Job: take the heat of the motor controllers, about 2 W at full throttle, from the underside of a quadcopter's flight board and give it to the propellers' air.

All positions are from the centre of the board's underside, z up.

- Four groups of transistors, 0.85 mm tall, each covered by a soft thermal pad 8.4 x 4.8 x 0.5 mm. Pad centres: (-11.6, ±4.35) with the long side along y, and (-4.7, ±11.6) with the long side along x. Squeeze the pads by about 30%.
- Two M1.6 x 6 screws, heads 3 mm across and 1.6 mm high, enter from below at (1.8, -6.5) and (2.6, 11.6). They need at least 2 mm of thread in a part that begins on the board's top face. The board is 1.6 mm thick.
- Grommets 4.8 mm across at (±12.75, ±12.75).
- The frame lies at z = -5.4. The battery strap runs across the top of it, 1.3 mm thick, from x = -3.6 to 8.4 and y = -7 to 7, so its top is at z = -4.1.

Keep it light. We need 50 a year.

The pads set the height. Squeezed by 30%, a 0.5 mm pad is 0.35 mm thick, and with 0.85 mm of transistor that puts the plate 1.2 mm under the board. Two posts of exactly that height fix the gap, however hard the screws are tightened.

I mill plate and posts as one piece of aluminium 6061. The plate is 1 mm thick, which spreads 2 W and stays light. It covers all four pads, from x = -14 to 5.5 and y = ±14, and its two front corners are notched to clear the grommets by about 0.5 mm.

The screw heads sit in counterbores 3.3 mm wide and 0.2 mm deep. That leaves 2.4 mm of screw above the board, and the heads end 1.8 mm over the frame. The head at (1.8, -6.5) lies above the battery strap and clears it by only 0.5 mm.

One weakness: the front pads lie some 13 mm ahead of the posts, so the plate presses them less firmly than the side pads.

The part in CadQuery (millimetres):

```python
"""Lower heat sink. The origin lies on the board's underside."""

import cadquery as cq

SINK_R = 1.7
SINK_GAP_DOWN = 1.2
SINK_POSTS, SINK_POST_D = [(1.8, -6.5), (2.6, 11.6)], 3.2
SINK_SCREW_CLEAR, SINK_BORE_D, SINK_BORE_H = 1.9, 3.3, 0.2
LOW_SINK_X0, LOW_SINK_X1, LOW_SINK_Y, LOW_SINK_CORNER, LOW_SINK_T = -14, 5.5, 14, 9.8, 1


def lower_sink_plan():
    """Corners (x, y, radius), anticlockwise; the notches clear the grommets."""
    c = LOW_SINK_CORNER
    return [(LOW_SINK_X0, -c, 0.8), (-c, -c, SINK_R), (-c, -LOW_SINK_Y, 0.8), (LOW_SINK_X1, -LOW_SINK_Y, 0.8), (LOW_SINK_X1, LOW_SINK_Y, 0.8), (-c, LOW_SINK_Y, 0.8), (-c, c, SINK_R), (LOW_SINK_X0, c, 0.8)]


corners = lower_sink_plan()
sink = (
    cq.Workplane("XY", origin=(0, 0, -SINK_GAP_DOWN))
    .polyline([c[:2] for c in corners])
    .close()
    .extrude(-LOW_SINK_T)
)
for x, y, r in corners:
    middle = (x, y, -SINK_GAP_DOWN - LOW_SINK_T / 2)
    sink = sink.edges("|Z").edges(cq.selectors.NearestToPointSelector(middle)).fillet(r)

posts = (
    cq.Workplane("XY")
    .pushPoints(SINK_POSTS)
    .circle(SINK_POST_D / 2)
    .extrude(-SINK_GAP_DOWN)
)
holes = (
    cq.Workplane("XY")
    .pushPoints(SINK_POSTS)
    .circle(SINK_SCREW_CLEAR / 2)
    .extrude(-SINK_GAP_DOWN - LOW_SINK_T)
)
bores = (
    cq.Workplane("XY", origin=(0, 0, -SINK_GAP_DOWN - LOW_SINK_T))
    .pushPoints(SINK_POSTS)
    .circle(SINK_BORE_D / 2)
    .extrude(SINK_BORE_H)
)

result = sink.union(posts).cut(holes).cut(bores)
```
